A stabilised camera hangs in a drone's nose on four rubber dampers. Needed: the plate that they hang from, which also carries a circuit board.

Datum: the camera's vertical axis, at the plate's underside; x across, y aft.

- Dampers at x ±22, y ±18.5; each has a groove 6 mm across and 1.2 mm wide.
- Three metal posts from below, with M2 threads, at (0, -22.5) and (±26, 0).
- Board above: 46 x 38 mm, holes at x ±15, y -14 and 17, with 3.5 mm of air under it. 2 mm screws come down through it.
- Looms drop from under the board to the camera's axis.
- The plate goes in through a window whose half width is 26.5 mm at y -22, 30 at y -8.5 and 31.8 at y 6.5, ending at y 23.3. Two lugs narrow it to 27.6 from y 14 to 21.5.
- The camera unit weighs 48 g and sees 4 g.
- 5,000 a year.

Four dampers share 48 g at 4 g, about 0.5 N each, so a thin plate will do. The dampers' grooves fix its thickness at 1.2 mm. With four board posts on it, injection moulding in PC-ABS gives the whole piece in one shot, and its flat underside needs no other features.

The outline follows the window. It is 47 mm wide at the front and 59 mm at the middle, and narrows to 53 mm at the rear to pass the two lugs with about 1 mm each side. That leaves 1.5 mm of plate beside the rear damper holes.

The damper holes are 6 mm, equal to the necks, and three 2.2 mm holes take the M2 screws. The board's posts are 3.5 mm high. Their 1.6 mm pilots run right through the plate, so the screws have up to 4.7 mm to cut their thread in. A 22 x 20 mm opening in the middle lets the looms down to the camera's axis.

The model, in FreeCAD:

```python
"""Gimbal carrier. The gimbal hangs under it on four dampers."""

import math
import FreeCAD as App
import Part
from FreeCAD import Vector

DRIVER_BOARD = dict(size=(46, 38), holes=(15, 15.5), y=45, post=3.5)
PAN_Y = 43.5
DAMPER_GRID = (22, 18.5)
DAMPER_NECK_R = 3
CARRIER_T, CARRIER_POSTS = 1.2, [(0, 21), (26, PAN_Y), (-26, PAN_Y)]
DRAFT = 1
PILOT = 0.8  # of a thread-forming screw's diameter


def tan(angle):
    return math.tan(math.radians(angle))


def holes_of(unit):
    """The screw places of a board or module, from its middle."""
    x, y = unit["holes"]
    return sorted({(i * x, j * y) for i in (1, -1) for j in (1, -1)})


def peg(at, way, length, d, draft=0):
    """A round boss or hole of diameter d at its start, which narrows by the draft."""
    if draft:
        return Part.makeCone(d / 2, d / 2 - length * tan(draft), length, Vector(*at), way)
    return Part.makeCylinder(d / 2, length, Vector(*at), way)


def round_corners(plate, radius):
    """Fillet the upright edges of a flat plate."""
    return plate.makeFillet(radius, [e for e in plate.Edges if e.BoundBox.ZLength > CARRIER_T / 2])


UP = Vector(0, 0, 1)
DOWN = Vector(0, 0, -1)
DAMPERS = [(i * DAMPER_GRID[0], j * DAMPER_GRID[1]) for i in (1, -1) for j in (1, -1)]

board = [(x, y + DRIVER_BOARD["y"] - PAN_Y) for x, y in holes_of(DRIVER_BOARD)]

half = [(23.5, -25), (27.2, -19), (29.5, -2), (29.5, 4), (26.5, 12), (26.5, 23)]
outline = [Vector(x, y, 0) for x, y in half + [(-x, y) for x, y in half[::-1]]]
plan = Part.Face(Part.makePolygon(outline + outline[:1]))
carrier = round_corners(plan.extrude(Vector(0, 0, CARRIER_T)), 2)

openings = [peg((x, y, 0), UP, CARRIER_T, 2 * DAMPER_NECK_R) for x, y in DAMPERS]
openings += [peg((x, y - PAN_Y, 0), UP, CARRIER_T, 2 * 1.1) for x, y in CARRIER_POSTS]
openings.append(round_corners(Part.makeBox(22, 20, CARRIER_T, Vector(-11, -10, 0)), 5))
carrier = carrier.cut(openings)

posts = [peg((x, y, CARRIER_T + DRIVER_BOARD["post"]), DOWN, DRIVER_BOARD["post"], 4.2, -DRAFT) for x, y in board]
carrier = carrier.multiFuse(posts).removeSplitter()
carrier = carrier.cut([peg((x, y, 0), UP, 6, 2 * PILOT) for x, y in board])

result = carrier
Part.show(result)
```
